This gear drives a robot carriage along a rack. It hangs on a gearbox shaft that points down. Depths are measured down from the shaft's shoulder.

- Shaft: 40 mm diameter, 61 mm long below the shoulder, with a 12 × 8 × 56 mm key and an M16 thread in its end.
- Rack: module 3, 20°, straight teeth, from 38 to 67 mm deep, with its pitch line 94.5 mm from the shaft's axis.
- The rack lies on a ledge, which starts 67 mm deep and comes within 101.5 mm of the axis.
- A guide rail comes within 85.5 mm of the axis and reaches down to 13.5 mm deep.
- Cross members pass 89 mm deep; everything, fastening included, must clear them.
- A felt gear greases the teeth.
- Peak force at the teeth is 7 kN, 3.2 kN continuous, reversing.
- 30 a year.

A pitch radius of 94.5 mm at module 3 means 63 teeth. Their tips reach 97.5 mm, so the teeth must stay below the rail. I put a 32 mm toothed rim at the bottom, covering the rack's 29 mm with a little over at each side, and carry it on a 70 mm hub that reaches up to the shoulder, 68 mm in all.

A 6 mm recess underneath takes a clamping washer. The bore is then 62 mm long and the shaft 61 mm, so the M16 bolt pulls the pinion, not the washer, tight against the shoulder. Its head ends about 77 mm deep, clear of the cross members.

Peak torque is 7,000 × 0.0945 = 660 N m, which presses the key at about 250 MPa. Quenched and tempered 42CrMo4 stands that. It is turned, broached and hobbed; the teeth are induction hardened and the bore ground true to them.

CAD program (build123d, mm):

```python
"""Track pinion. An end washer and bolt clamp it against the shoulder of the gearbox's shaft.

z points up from the pinion's underside; the shoulder is at z = 68.
"""

import math
from build123d import *

class Sizes:
    """A set of named sizes."""

    def __init__(self, **sizes):
        vars(self).update(sizes)


LEDGE_SEAT = 20
LEDGE_LOW = 166
RACK_MODULE = 3
RACK_Z = LEDGE_LOW + LEDGE_SEAT
TRACK_TEETH, TRACK_RATIO, TRACK_SHAFT, TRACK_FACE, TRACK_HUB, TRACK_RECESS = 63, 35, 40, 32, 68, 6
PINION_LOW = RACK_Z - 1
DRIVE_Z = 282
MAIN_MOTOR = Sizes(frame=130, pilot=110, circle=145, screw=8, flange=12, shaft=22, out=55, key=6, stator=150, brake=50, encoder=45, axial=False)
TRACK_GEARBOX = Sizes(d=130, flange=142, body=125, length=185, pilot=130, lip=12, circle=165, screw=10, shaft=TRACK_SHAFT, collar=50, shoulder=DRIVE_Z - PINION_LOW - TRACK_HUB, out=90, key=12, centre=16, ratio=TRACK_RATIO, motor=MAIN_MOTOR)
CUT = Mode.SUBTRACT
X, Y, Z = Vector(1, 0, 0), Vector(0, 1, 0), Vector(0, 0, 1)


def at(x, y, z, up=Z, along=None):
    """A place whose z points along up."""
    return Plane((x, y, z), x_dir=along or (Y if abs(up.X) > 0.9 else X), z_dir=up).location


def polar(r, angle):
    return r * math.cos(math.radians(angle)), r * math.sin(math.radians(angle))


class Turned(BasePartObject):
    """A body of revolution about z from (diameter, z) corners; a third figure chamfers that corner."""

    def __init__(self, *outline, mode=Mode.ADD):
        points = []
        for k, (d, z, *edge) in enumerate(outline):
            here = Vector(d / 2, 0, z)
            beside = [Vector(n[0] / 2, 0, n[1]) for n in (outline[k - 1], outline[(k + 1) % len(outline)])]
            points += [here + (n - here).normalized() * edge[0] for n in beside] if edge else [here]
        super().__init__(Solid.revolve(Face(Wire.make_polygon(points)), 360, Axis.Z), mode=mode)


class Bore(Turned):
    """A flat-ended hole from the work face downward, with a lead-in if it takes a fit."""

    def __init__(self, d, depth, lead=0.0, above=0.0):
        mouth = [(d + 2 * lead, 0), (d, -lead)] if lead else [(d, above)]
        super().__init__((0, above), *mouth, (d, -depth), (0, -depth), mode=CUT)


class Keyway(Box):
    """A hub's keyway on the +x side of its bore."""

    def __init__(self, bore, width):
        super().__init__(keyway_reach(bore, width), width, 400, align=(Align.MIN, Align.CENTER, Align.CENTER), mode=CUT)


def keyway_reach(bore, width):
    return bore / 2 + {4: 1.8, 5: 2.3, 6: 2.8, 8: 3.3, 12: 3.3}[width]  # DIN 6885


def tooth_angle(module, teeth, r, backlash):
    """Half the angle that a 20 degree involute tooth fills at radius r, in radians."""
    pitch_r, involute = module * teeth / 2, lambda a: math.tan(a) - a
    base_r = pitch_r * math.cos(math.radians(20))
    return (math.pi * module / 2 - backlash) / (2 * pitch_r) + involute(math.radians(20)) - involute(math.acos(min(1, base_r / r)))


def spur_outline(module, teeth, backlash=0.1):
    pitch_r = module * teeth / 2
    root, tip = pitch_r - 1.25 * module, pitch_r + module
    foot = max(root, pitch_r * math.cos(math.radians(20)))
    spot = lambda r, side, tooth=0: polar(r, 360 * tooth / teeth + side * math.degrees(tooth_angle(module, teeth, r, backlash)))
    with BuildLine() as tooth:
        for side in (-1, 1):
            ThreePointArc(spot(foot, side), spot((foot + tip) / 2, side), spot(tip, side))
            if foot > root:
                Line(spot(root, side), spot(foot, side))
        Line(spot(tip, -1), spot(tip, 1))
        Line(spot(root, 1), spot(root, -1, 1))
    return Face(Wire([edge.rotate(Axis.Z, 360 * k / teeth) for k in range(teeth) for edge in tooth.edges()]))


with BuildPart() as pinion:
    extrude(spur_outline(RACK_MODULE, TRACK_TEETH), TRACK_FACE, dir=Z)
    Turned((0, 0), (70, 0), (70, TRACK_HUB, 1), (0, TRACK_HUB))
    with Locations((0, 0, TRACK_HUB)):
        Bore(TRACK_SHAFT, TRACK_HUB, 1)
    with Locations(at(0, 0, 0, -Z)):
        Bore(58, TRACK_RECESS)
    Keyway(TRACK_SHAFT, TRACK_GEARBOX.key)

result = pinion.part
```
